- Fixed guide that makes a digit's drive turn about the wearer's own joint. Five per hand exoskeleton, 750 a year.
- Datum: the joint's centre, x to the fingertip, y up from the hand.
- Platform above: 3 mm thick, front edge of its top face at (−35, 19.9), rising 4° forward. At the ring and little fingers this edge runs askew, up to 0.7 mm further forward beside one cheek. Two M2.5 screws come down through it, 6 and 13.5 mm behind the edge.
- Moving follower: 9.2 mm wide. Each side carries rollers 4.5 mm in diameter and 2.5 mm wide, at radius 35 (142° and 125°) and radius 27.4 (133°). They turn 55° toward the fingertip, and travel must end positively just beyond both ends.
- A cross pin 9.6 mm long, tapped M2 at both ends, sits at (13.5, 43.5).
- Loads: 200 N on one roller when a digit is blocked, 26 N sideways in a pinch.
- Stay 20 mm clear of the joint's centre.

The follower needs a track on each side, so the guide is a fork: two 2.5 mm cheeks, 9.6 mm apart, leaving 0.2 mm beside the follower. They join in a solid foot, 5 mm thick, under the platform. The foot is tapped M2.5 and sloped 4° to lie flat. The cheeks rise 1.2 mm ahead of the platform's edge, and the fillet at their root is only 0.4 mm, milled from above. One of 1.6 mm would lift the edge by 0.05 mm, and by up to 0.4 mm where the edge runs askew; the small one stays 0.1 mm clear even there.

I mill it from 7075-T6. The slots leave ribs only 3.0 to 3.9 mm wide, and a blocked digit presses 200 N on one roller, which a soft alloy would not bear. Hard anodising guards the tracks against the steel rings.

The slots are 4.56 mm wide, 0.06 mm over the rings. Their closed ends lie 0.7° beyond the travel and serve as stops, so no extra piece is needed. The inner rim has a radius of 21.2 mm, clear of the knuckle.

Long free cheeks would spread in a pinch. The cross pin ties their tips through 2.1 mm holes.

CAD program (CadQuery, mm):

```python
"""Proximal guide."""

import math
import cadquery as cq

MCP_RANGE = 55
TRACK_PLAY, OVERRUN = 0.06, 0.7  # the arc slots are so much wider than their rollers; their ends are the hard stops, so many degrees past the range
MCP_TRACKS = ((35, (142, 125)), (27.4, (133,)))
GUIDE_RIMS = (40.8, 21.2)
GUIDE_CHEEK = 2.5
GUIDE_GAP = 9.6
GUIDE_W = GUIDE_GAP + 2 * GUIDE_CHEEK
ROLLER_D = 4.5
TIP = (13.5, 43.5)
EDGE, DROOP = (-35, 19.9), 4  # the platform's front edge in the digit frame, and its slope there
FOOT_T, FOOT_L, FOOT_SCREWS = 5, 17.5, (-6, -13.5)  # the guide's foot under the platform
WEB_X = -31  # the web that joins the guide's cheeks ends here, and at the platform's face
SHEET = 3


def polar(r, angle):
    return r * math.cos(math.radians(angle)), r * math.sin(math.radians(angle))


def outline(*corners):
    """A closed wire through corners (x, y, radius)."""
    points = [cq.Vector(x, y) for x, y, _ in corners]
    wire = cq.Workplane("XY")
    for i, (x, y, r) in enumerate(corners):
        corner = points[i]
        back = (points[i - 1] - corner).normalized()
        ahead = (points[(i + 1) % len(points)] - corner).normalized()
        half = back.getAngle(ahead) / 2
        reach = r / math.tan(half)
        start, end = corner + back * reach, corner + ahead * reach
        middle = corner + (back + ahead).normalized() * (r / math.sin(half) - r)
        wire = wire.lineTo(start.x, start.y) if i else wire.moveTo(start.x, start.y)
        wire = wire.threePointArc((middle.x, middle.y), (end.x, end.y))
    return wire.close()


ON_PLATFORM = cq.Location((*EDGE, 0), (0, 0, 1), DROOP)


def spot(place, x, y):
    return (place * cq.Location((x, y, 0))).toTuple()[0][:2]


def arch(r, start, end):
    """The corner whose fillet is an arc about the joint."""
    return *polar(r / math.cos(math.radians(end - start) / 2), (start + end) / 2), r


def track(r, angles, travel, roller):
    """An arc slot for its rollers over the whole travel."""
    start, end = angles[-1] - travel - OVERRUN, angles[0] + OVERRUN
    middle = (start + end) / 2
    half = (roller + TRACK_PLAY) / 2
    reach = math.hypot(r, half)
    turn = math.degrees(math.atan2(half, r))  # from the last roller's centre to the slot's very end
    return (
        cq.Workplane("XY")
        .moveTo(*polar(r - half, start))
        .threePointArc(polar(r - half, middle), polar(r - half, end))
        .threePointArc(polar(reach, end + turn), polar(r + half, end))
        .threePointArc(polar(r + half, middle), polar(r + half, start))
        .threePointArc(polar(reach, start - turn), polar(r - half, start))
        .close()
    )


def foot_holes():
    face = cq.Plane(ON_PLATFORM * cq.Location((0, -SHEET, 0), (1, 0, 0), -90))
    return cq.Workplane(face).pushPoints([(x, 0) for x in FOOT_SCREWS])


def guide_side():
    def foot(x, y):
        return spot(ON_PLATFORM, x, -SHEET - y)

    outer, inner = GUIDE_RIMS
    return outline((*foot(-FOOT_L, 0), 0.5), (*foot(-FOOT_L, FOOT_T), 1), (*foot(17.6, FOOT_T), 2), arch(inner, 133, 86), (9.8, 20.9, 3),
                   (17.7, 31, 4), (16.7, 48.4, 2.9), arch(outer, 110, 142), (-34, 23, 6), (*foot(1.2, 0), 0.4))  # the last fillet is small, to stay clear of the platform's edge


guide = guide_side().extrude(GUIDE_W / 2, both=True)
for r, angles in MCP_TRACKS:
    guide = guide.cut(track(r, angles, MCP_RANGE, ROLLER_D).extrude(GUIDE_W, both=True))
guide = (
    guide
    .cut(cq.Workplane("XY").center(WEB_X + 35, 35).box(70, 70, GUIDE_GAP))
    .cut(cq.Workplane(cq.Plane(ON_PLATFORM)).center(0, 35).box(70, 70, GUIDE_GAP))
    .cut(cq.Workplane("XY").center(*TIP).circle(1.05).extrude(GUIDE_W, both=True))
    .cut(foot_holes().circle(1.25).extrude(-(FOOT_T + 0.5)))
)

result = guide
```
